In a valve's hand gearbox, this part turns the valve's stem through 90 degrees, plus 5 at each end. Heights are from the gearbox's foot, positions from the stem's axis.
- Stem: 16.95 mm square with its corners rounded to 21.95 mm across, standing up to 19 mm.
- Worm: single start, left-handed, 24 mm pitch diameter, lead 6.305 mm, 20 degree flanks; its axis lies 49.13 mm off at height 30. Ratio 37:1.
- Bearings: 34 mm bores up to height 14 and from 43.45 to 55.45, with a shoulder at each. Each bore needs an O-ring of 2 mm cord on this part.
- Two stop screws point at it from the side away from the worm, 23.5 mm either side of the axis at height 26, tips 10.5 mm behind it.
- A pointer plugs in from above, with a rib 1.7 mm wide and 2.7 mm deep that sets its direction.
- 135 Nm; 250 Nm against a stop.
- 4,000 a year.

Only a quarter turn is needed, so I make a quadrant with 12 whole tooth gaps instead of a full wheel. The space left behind it takes the stop screws, which meet its two flat flanks, 10.5 mm off the axis.

Against a stop the teeth carry 250 Nm / 37.1 mm = 6.7 kN. To spread this, the rim is hollowed to a 10 mm radius about the worm's axis, and the teeth, 16 mm wide, follow the worm's flanks. GJS-600 is strong enough at the roots by estimate. The flanks are not hardened, and their wear is to be tested.

It is sand cast, then turned, broached and toothed, and phosphated to hold grease. The hub's 34 mm journals carry the O-ring grooves. A 39 mm collar between them runs against both shoulders with 0.25 mm of play in all.

The 17.05 mm square goes right through, so stem and pointer share it. A slot 2 mm wide and 3 mm deep across the top takes the pointer's rib.

The part in CadQuery (millimetres):

```python
"""Wheel segment."""

import cadquery as cq
from math import asin, atan2, cos, hypot, pi, radians, sin, sqrt, tan

SQUARE = 17
PLAY = 0.05
SOCKET = SQUARE + PLAY
SOCKET_R = 1.5
GROOVE_W = 2.7
GROOVE_H = 1.6
MODULE, TEETH, PRESSURE_ANGLE, BACKLASH, WORM_D = 2, 37, 20, 0.25, 24
LEAD_ANGLE = asin(MODULE / WORM_D)
LEAD = pi * MODULE / cos(LEAD_ANGLE)
PITCH_R = TEETH * LEAD / (2 * pi)
WHEEL_RIM_R, THROAT_R = PITCH_R + 1.5 * MODULE, WORM_D / 2 - MODULE  # the throat is a hollow about the worm's axis
WORM_Y, WORM_Z = -(PITCH_R + WORM_D / 2), 30  # heights count from the gearbox's foot
FACE_W, ROOT_ROUND, FLANK, JOURNAL_D, COLLAR_D, BAND_R, FLANK_R = 16, 0.9, 10.5, 34, 39, 20, 4.5  # the segment
SEAM_Z = 43
BEARING_Z = 14
GASKET_GAP = 0.45
COVER_Z = SEAM_Z + GASKET_GAP
COVER_H = 10
DIAL_H = 2
SEGMENT_Z0, SEGMENT_Z1 = 2, COVER_Z + COVER_H + DIAL_H + 0.5
COLLAR_Z0, COLLAR_Z1, HUB_SEALS = BEARING_Z + 0.05, COVER_Z - 0.2, (8, 49)
KEY_W = 2
KEY_H = 3


def turned(*points):
    """The solid of an (r, z) outline about z."""
    return cq.Workplane("XZ").polyline(points).close().revolve(360, (0, 0, 0), (0, 1, 0))


def seal_groove(d, z):
    """The (r, z) corners of an O-ring groove in a shaft, upward."""
    return [(d / 2, z - GROOVE_W / 2), (d / 2 - GROOVE_H, z - GROOVE_W / 2), (d / 2 - GROOVE_H, z + GROOVE_W / 2), (d / 2, z + GROOVE_W / 2)]


def segment_body():
    """A quadrant and its hub, as they stand when the valve is shut."""
    foot = cq.Workplane(origin=(0, 0, WORM_Z - FACE_W / 2))
    quadrant = cq.Workplane(origin=(FLANK - 100, FLANK - 100, 0)).box(100, 100, SEGMENT_Z1, centered=False)
    return (
        foot.circle(WHEEL_RIM_R).extrude(FACE_W)
        .intersect(quadrant)
        .union(foot.circle(BAND_R).extrude(FACE_W))
        .edges("|Z")
        .filter(lambda e: abs(hypot(e.Center().x, e.Center().y) - BAND_R) < 0.01 and min(e.Center().x, e.Center().y) < -1)
        .fillet(FLANK_R)
    )


def flank_point(side, out, z):
    """The point of a tooth that meets the worm's flank at the height z, so far out from the worm's axis. There the worm acts as a rack on the wheel."""
    r, x, rise, lean = hypot(out, z), -WORM_Y - out, LEAD / (2 * pi), tan(radians(PRESSURE_ANGLE))
    y = side * (LEAD / 4 + BACKLASH / 2 - (r - WORM_D / 2) * lean) - rise * atan2(z, out)
    meets = (PITCH_R - x) / (side * lean * out / r - rise * z / r ** 2)
    turn = (y - meets) / PITCH_R
    return cq.Vector(x * cos(turn) - meets * sin(turn), x * sin(turn) + meets * cos(turn), z)


def tooth_gap():
    """The room that the worm sweeps between two teeth, about the x axis at the middle of the face."""
    sections = []
    for z in [(FACE_W + 1) * n / 6 for n in range(-3, 4)]:
        tip = sqrt((WORM_D / 2 + MODULE) ** 2 - z * z)
        outs = [tip + (-WORM_Y - WHEEL_RIM_R - tip) * n / 3 for n in range(4)]
        left, right = [cq.Edge.makeSpline([flank_point(side, out, z) for out in outs]) for side in (1, -1)]
        start, end = left.startPoint(), right.startPoint()
        start_dir, end_dir = left.tangentAt(0), right.tangentAt(0)
        floor = (start + end) * 0.5 - (start_dir + end_dir).normalized() * ROOT_ROUND
        root = cq.Edge.makeSpline([start, floor, end], tangents=[start_dir * -1, end_dir])
        sections.append(cq.Wire.assembleEdges([left, root, right, cq.Edge.makeLine(right.endPoint(), left.endPoint())]))
    return cq.Workplane(obj=cq.Solid.makeLoft(sections))


GAPS = [a for k in range(TEETH) if 160 < (a := (k + 0.5) * 360 / TEETH) < 290]


def make_segment():
    r, c = (JOURNAL_D - PLAY) / 2, COLLAR_D / 2
    gap = tooth_gap().translate((0, 0, WORM_Z))
    throat = cq.Solid.makeTorus(-WORM_Y, THROAT_R, cq.Vector(0, 0, WORM_Z), cq.Vector(0, 0, 1))
    segment = segment_body().cut(cq.Workplane(obj=throat))
    for a in GAPS:
        segment = segment.cut(gap.rotate((0, 0, 0), (0, 0, 1), a))
    hub = turned((0, SEGMENT_Z0), (r - 0.5, SEGMENT_Z0), (r, SEGMENT_Z0 + 1.5), *seal_groove(2 * r, HUB_SEALS[0]), (r, COLLAR_Z0), (c, COLLAR_Z0),
                 (c, COLLAR_Z1), (r, COLLAR_Z1), *seal_groove(2 * r, HUB_SEALS[1]), (r, SEGMENT_Z1 - 1.5), (r - 0.5, SEGMENT_Z1), (0, SEGMENT_Z1))
    socket = cq.Workplane().rect(SOCKET, SOCKET).extrude(SEGMENT_Z1).edges("|Z").fillet(SOCKET_R)
    key = cq.Workplane(origin=(0, 0, SEGMENT_Z1 - KEY_H)).box(JOURNAL_D, KEY_W, KEY_H, centered=(True, True, False))
    return segment.union(hub).cut(socket).cut(key)


result = make_segment()
```
